Fuel tank for a jet drone: 4 kg of kerosene, in a round body, removable through the open tail.

Datum: the front frame's rear face, on the tank's axis.

- Front frame: 6 mm thick, with an 82 mm hole that has a flat 31.8 below the axis. It carries the tank's front end and must stop it turning, so that the vent stays on top.
- Ahead of the datum there are 23 mm of room, and 70 between two upright plates 40 mm apart, where the stopper's nipples and hoses go.
- Way out to the rear: a round passage of 155 mm.
- Chock above the tank, against bulging: a pad 28 mm wide, 36 to 56 mm behind the datum, its underside 74.5 above the axis.
- Rear retainer: its face 337 mm behind the datum, with an 82 mm round hole and a foam ring 14 thick in front, 86 inside and 114 outside.
- Stopper: an expanding bung for a 25 mm neck, in the front end.
- Launch at 8 g forward; hot sun.
- 60 a year, without steel moulds.

4 kg of kerosene is 5 litres, and the passage limits the diameter. A cylinder 152 mm across in the middle leaves 1.5 mm all round; at 326 mm between its shoulders it holds about 5.2 litres.

HDPE stands kerosene, and rotational moulding makes a closed hollow piece in a simple mould. The process wants an even wall, here 3 mm, and draft: both halves taper 1.2° from the middle, which also leaves about 1 mm under the chock. Shoulder edges are rounded by 16 mm so that the powder fills them.

Each end has a boss 80 mm across and 20 long, 1 mm clear in its hole. A flat 31 mm below the axis meets the front frame's flat and keeps the vent uppermost. Both ends are alike; only the front one is drilled, 25 mm, for the stopper.

The rounding at the boss's root keeps the shoulder about half a millimetre off the front frame, so the length leaves 10.5 mm for the 14 mm foam. Squeezed by 3.5 mm, it takes up moulding spread and growth in the sun, and spreads the launch load of some 350 N, the tank's own half kilo included.

The model, in build123d:

```python
"""Tank, 5 litres. The origin is its middle, 163.5 mm behind the brief's datum; z points forward and y up."""

import math
from build123d import *

TANK_R = 76
TANK_WALL = 3
TANK_BOSS_R = 40
TANK_BOSS_L = 20
TANK_NECK_D = 25
TANK_DRAFT = 1.2
TANK_L = 326
TANK_FLAT = 31
LOW = (Align.CENTER, Align.CENTER, Align.MIN)
CUT = Mode.SUBTRACT


def span(a, b, c, d):
    """A rectangle from a to b across and c to d up."""
    return Pos((a + b) / 2, (c + d) / 2) * Face.make_rect(abs(b - a), abs(d - c))


def rounded(points, radius):
    face = Face(Wire.make_polygon([Vector(p) for p in points]))
    face = face if face.normal_at().Z > 0 else Face(Wire.make_polygon([Vector(p) for p in points[::-1]]))
    return face.fillet_2d(radius, face.vertices()) if radius else face


def turned(points):
    """The solid of a profile (radius, z) about Z."""
    return Solid.revolve(Plane.XZ * rounded(points, 0), 360, Axis.Z)


def tank_body(inset):
    """Along z, parted at its middle. A flat under each boss keeps the vent uppermost."""
    half, end_r = TANK_L / 2 - inset, TANK_R - inset - TANK_L / 2 * math.tan(math.radians(TANK_DRAFT))
    with BuildPart() as part:
        add(turned([(0, 0), (TANK_R - inset, 0), (end_r, half), (0, half)]))
        fillet(edges().filter_by(GeomType.CIRCLE).sort_by(Axis.Z)[-1], 16 - inset)
        with BuildSketch(Plane.XY.offset(half)):
            Circle(TANK_BOSS_R - inset)
            add(span(-TANK_R, TANK_R, -TANK_R, inset - TANK_FLAT), mode=CUT)
            fillet(vertices().group_by(Axis.Y)[0], 10 - inset)
        extrude(amount=TANK_BOSS_L, taper=2)
        fillet(faces().sort_by(Axis.Z)[-1].edges(), 7 - inset)
        fillet(faces().filter_by(Plane.XY).sort_by(Axis.Z)[-2].inner_wires()[0].edges(), 2 + inset)
        mirror(about=Plane.XY)
    return part.part


with BuildPart() as part:
    add(tank_body(0))
    add(tank_body(TANK_WALL), mode=CUT)
    Cylinder(TANK_NECK_D / 2, TANK_L, align=LOW, mode=CUT)

result = part.part
```
